- Job: hold the upper end of a flat cable that feeds a pipetting head. The head moves 190 mm up and down, and the cable hangs below the bracket in a free loop.
- Datum: top face and inner edge of the module's motor plate.
- Cable: 24 ways, 20 mm wide with its sleeve. It comes from above and must drop straight past the plate's inner edge, flat to that edge.
- Plate: two M3 tapped holes, 10 mm in from the edge and 10 mm apart, centred on the cable.
- Motor on the same plate: its nearest side is 27.8 mm from the cable's centreline.
- The cable must not creep down or sideways, and no edge may cut it.
- The cable is fitted and replaced with a common cable tie.
- Indoor lab air; 300 a year, for left and right modules.

What matters here is a flat face in line with the plate's edge, so that the cable drops without a kink. A small angle of 2 mm aluminium 5052 gives it: laser-cut, bent once, tumbled so that no burr meets the cable, and anodised.

The foot has two 3.4 mm holes for the M3 screws and reaches 14.5 mm in from the edge. The upright is 18 mm high and 22 mm wide, and its outer face is flush with the plate's edge.

The cable tie goes round cable and upright together. It sits in two notches, 4 mm high and 1 mm deep, 11 mm above the plate. They stop it from sliding down, and the 20 mm left between them matches the cable's width.

At 22 mm wide the bracket stays 16.8 mm clear of the motor. It is symmetrical about the cable, so one piece serves both modules.

The model, in FreeCAD:

```python
"""Ribbon bracket.

z = 0 is the top face of the motor plate, x = -18 its inner edge and y = 0 the cable's centreline.
"""

import FreeCAD as App
import Part
from FreeCAD import Vector
import math

SIDES = (-1, 1)
CLEAR = {2.5: 2.9, 3: 3.4, 4: 4.5, 5: 5.5, 8: 9}  # clearance holes
T, BEND = 2, 4  # sheet thickness and outside bend radius
PLATE = 8
DECK_Z = 272
COLUMN_L = 250
FOOT_Z = DECK_Z + 185
CAP_T = 5
COLUMN_TOP = FOOT_Z + CAP_T + COLUMN_L
RIBBON_W, LOOP_Y = 20, 27.3  # the flat cable's width, and how far its centreline lies in front of the motor plate's middle
LOOP_ZS = (728, 662)
MOTOR_PLATE_W = 36
RIBBON_HOLES = [(-8, s * 5 - LOOP_Y) for s in SIDES]


def window(x, y, z, w, h, radius, depth):
    """A rounded opening, to both sides of the plane at x."""
    box = Part.makeBox(2 * depth, w, h, Vector(x - depth, y - w / 2, z - h / 2))
    return box.makeFillet(radius, [e for e in box.Edges if e.BoundBox.XLength > depth])


x, w = -MOTOR_PLATE_W / 2, RIBBON_W / 2 + 1


def bend_point(r):
    """The middle of the bend at radius r."""
    d = r * math.sqrt(0.5)
    return Vector(x + BEND - d, -w, BEND - d)


# section of the sheet, from the foot round the bend and up the flange
foot = Part.makePolygon([
    Vector(x + BEND, -w, 0),
    Vector(-3.5, -w, 0),
    Vector(-3.5, -w, T),
    Vector(x + BEND, -w, T),
])
inside = Part.Arc(Vector(x + BEND, -w, T), bend_point(BEND - T), Vector(x + T, -w, BEND)).toShape()
upright = Part.makePolygon([
    Vector(x + T, -w, BEND),
    Vector(x + T, -w, 18),
    Vector(x, -w, 18),
    Vector(x, -w, BEND),
])
outside = Part.Arc(Vector(x, -w, BEND), bend_point(BEND), Vector(x + BEND, -w, 0)).toShape()
profile = Part.Wire(foot.Edges + [inside] + upright.Edges + [outside])
bracket = Part.Face(profile).extrude(Vector(0, 2 * w, 0))

cuts = [window(x, s * (w + 1), LOOP_ZS[0] - COLUMN_TOP - CAP_T, 4, 4, 0.5, T) for s in SIDES]
cuts += [Part.makeCylinder(CLEAR[3] / 2, PLATE, Vector(u, y + LOOP_Y, T - PLATE)) for u, y in RIBBON_HOLES]

result = bracket.cut(cuts)
Part.show(result)
```
